During shipping and storage, the pins of a motor's encoder receptacle need protection from dust and knocks. The fitter pulls the protector off by hand, without tools, and may put it back later.

The receptacle points upward. Its threaded shell is 31.75 mm across and stands 16 mm clear of its flange; the pins end below the shell's rim. The thread must not be damaged, and the protector must not shake off in a carton. An earth screw is tightened with a hex key that passes 22 mm to one side of the receptacle's axis, so stay within 20 mm of the axis there. We ship 12,000 motors a year, and most of these end up in the bin on the day of installation.

It gets thrown away, so it should be one cheap moulding that simply pushes on. LDPE is soft enough to stretch over a thread without marking it.

A plain round bore would grip too hard or not at all, depending on the shell's tolerance. I give the bore six flats instead. At the closed end they stand 31.25 mm apart, 0.5 mm less than the shell. The thread pushes them outward, and the wall between them, which clears it by 0.2 mm or more, is free to flex inward. The flats open slightly toward the mouth, with 0.6° of draft, so the cap starts easily and the core pulls out.

It is 35.2 mm across, which keeps it 17.6 mm from the axis and clear of the key, and 13 mm long. The end is 1.5 mm thick. The gate is in the middle of the face, in a 0.3 mm dimple, so its stub doesn't stand proud.

The part in CadQuery (millimetres):

```python
"""Feedback cap."""

import math
import cadquery as cq

GATE_PIP_D = 1.4
GATE_DIMPLE = 0.3
CAP_DIMPLE_D = 3.5
FEEDBACK = dict(flange=38.1, t=2.5, holes=29.4, shell=31.75, front=18.5, barrel=28.6, back=6)  # MS3102A 20-29P
CAP_END = 1.5
FEEDBACK_CAP_D, FEEDBACK_CAP_L = 35.2, 13
CAP_WALL, CAP_FLATS, CAP_GRIP, CAP_DRAFT = 1.4, 6, 0.5, 0.6


def slope(angle, length):
    return length * math.tan(math.radians(angle))


def turned(corners):
    """A half section (radius, z), revolved about Z."""
    return cq.Workplane("XZ").polyline(corners).close().revolve(360, (0, 0, 0), (0, 1, 0))


def dimple(d, face):
    """The hollow round a gate's pip."""
    return turned([(GATE_PIP_D / 2, face), (GATE_PIP_D / 2 + 0.1, face - GATE_DIMPLE), (d / 2 - 0.6, face - GATE_DIMPLE), (d / 2, face)])


def cap_bore(d, length, shell):
    """Round, with flats that grip the receptacle's thread."""
    depth, mouth = length - CAP_END, d / 2 - CAP_WALL
    lean = slope(CAP_DRAFT, depth)
    across_flats = shell - CAP_GRIP + 2 * lean
    flats = (
        cq.Workplane("XY")
        .polygon(CAP_FLATS, across_flats / math.cos(math.pi / CAP_FLATS))
        .extrude(depth, taper=CAP_DRAFT)
        .faces(">Z").edges().fillet(0.8)
    )
    bore = turned([(0, 0), (mouth, 0), (mouth - lean, depth), (0, depth)]).faces(">Z").edges().fillet(0.7)
    return flats.intersect(bore)


d = FEEDBACK_CAP_D
length = FEEDBACK_CAP_L
shell = FEEDBACK["shell"]

cap = (
    turned([(d / 2, 0), (d / 2 - slope(CAP_DRAFT, length), length), (0, length), (0, 0)])
    .faces(">Z").edges().fillet(1.5)
    .cut(cap_bore(d, length, shell))
    .cut(dimple(CAP_DIMPLE_D, length))
)

result = cap
```
